The box carries a servo motor's power receptacle above the frame and covers its leads. Datum: the frame's flat top, at the box's centre; mm.

- Receptacle: flange 35 square, holes on a 27 square, body 25.4 across. It lies on a gasket 0.8 high when fitted. Body and solder cups reach 16 below its flange.
- Frame: M3 threads on the same 27 square, so that one set of screws holds everything.
- Inside, a lead bush and an earth screw stand up to 4.8 high and reach a radius of 13.9. Leads loop round at a radius of 12.
- A 1 mm rubber gasket seals to the frame at 0.8. The box must touch the bare frame for earthing.
- Room: 57 wide, 23 to the rear, 22 high including the receptacle's gasket.
- Coolant splash, plugs pulled by hand.
- 6,000 a year.

The solder cups set the height. With 21 mm of box and 0.8 of gasket they end 5.8 mm above the frame, 1 mm over the earth screw's head.

It is die-cast in A380. The foot is 38 mm square; with 1.5° of draft and a rounded edge the top still has 35.7 mm flat for the receptacle's flange. The hollow is round, 31.5 mm at the mouth, so the corners stay solid for the four long screws and the core pulls straight out. The roof is 3 mm thick, with a 26.5 mm hole for the receptacle's body.

Underneath, a skirt 1.2 mm wide stands 0.8 proud round the gasket. It touches the bare frame, which earths the box, and it stops the gasket at a fifth of squeeze. A low sloping toe runs along the front.

The model, in CadQuery:

```python
"""Connector box."""

import cadquery as cq

DRAFT = 1.5
CORE_DRAFT = 3
CLEAR = {3: 3.4, 4: 4.5, 5: 5.5, 6: 6.6}  # clearance holes
FITTED_GASKET = 0.8
BOX_SIDE, BOX_HIGH, BOX_CORNER, BOX_TOE, BOX_TOE_HIGH = 38, 21, 3, 2.5, 6
BOX_ROOM = 31.5
BOX_ROOF = 3
BOX_SKIRT = 1.2  # it stands on the bare frame, which earths the box and sets the gasket's squeeze
POWER = dict(thread=28.6, mouth=24.4, flange=35, holes=27, back=25.4, hole=26.5)  # MS3102A18-10P


def rounded_rect(width, height, radius):
    return cq.Sketch().rect(width, height).vertices().fillet(radius).reset()


def connector_box_casting():
    front = -BOX_SIDE / 2
    casting = (
        cq.Workplane("XY")
        .placeSketch(rounded_rect(BOX_SIDE, BOX_SIDE, BOX_CORNER))
        .extrude(BOX_HIGH, taper=DRAFT)
        .faces(">Z")
        .edges()
        .fillet(0.6)
    )
    toe = (
        cq.Workplane("XY", origin=(0, front, 0))
        .placeSketch(rounded_rect(BOX_SIDE - 1, 2 * BOX_TOE, 1))
        .extrude(BOX_TOE_HIGH, taper=DRAFT)
    )
    # the toe's top slopes down to the front, 1 in 1.4
    slope = (
        cq.Workplane("YZ", origin=(0, front, BOX_TOE_HIGH - 0.5))
        .polyline([(-7, -5), (7, 5), (-7, 5)])
        .close()
        .extrude(BOX_SIDE, both=True)
    )
    recess = (
        cq.Workplane("XY")
        .placeSketch(rounded_rect(BOX_SIDE - 2 * BOX_SKIRT, BOX_SIDE - 2 * BOX_SKIRT, BOX_CORNER - 0.5))
        .extrude(FITTED_GASKET, taper=2 * CORE_DRAFT)
    )
    deep = BOX_HIGH - BOX_ROOF
    room = (
        cq.Workplane("XY")
        .circle(BOX_ROOM / 2)
        .extrude(deep, taper=2.5)
        .faces(">Z")
        .edges()
        .fillet(1)
    )
    return casting.union(toe.cut(slope)).cut(recess).cut(room)


box = (
    connector_box_casting()
    .faces(">Z")
    .workplane(origin=(0, 0, 0))
    .hole(POWER["hole"])
    .rarray(POWER["holes"], POWER["holes"], 2, 2)
    .hole(CLEAR[3])
)

result = box
```
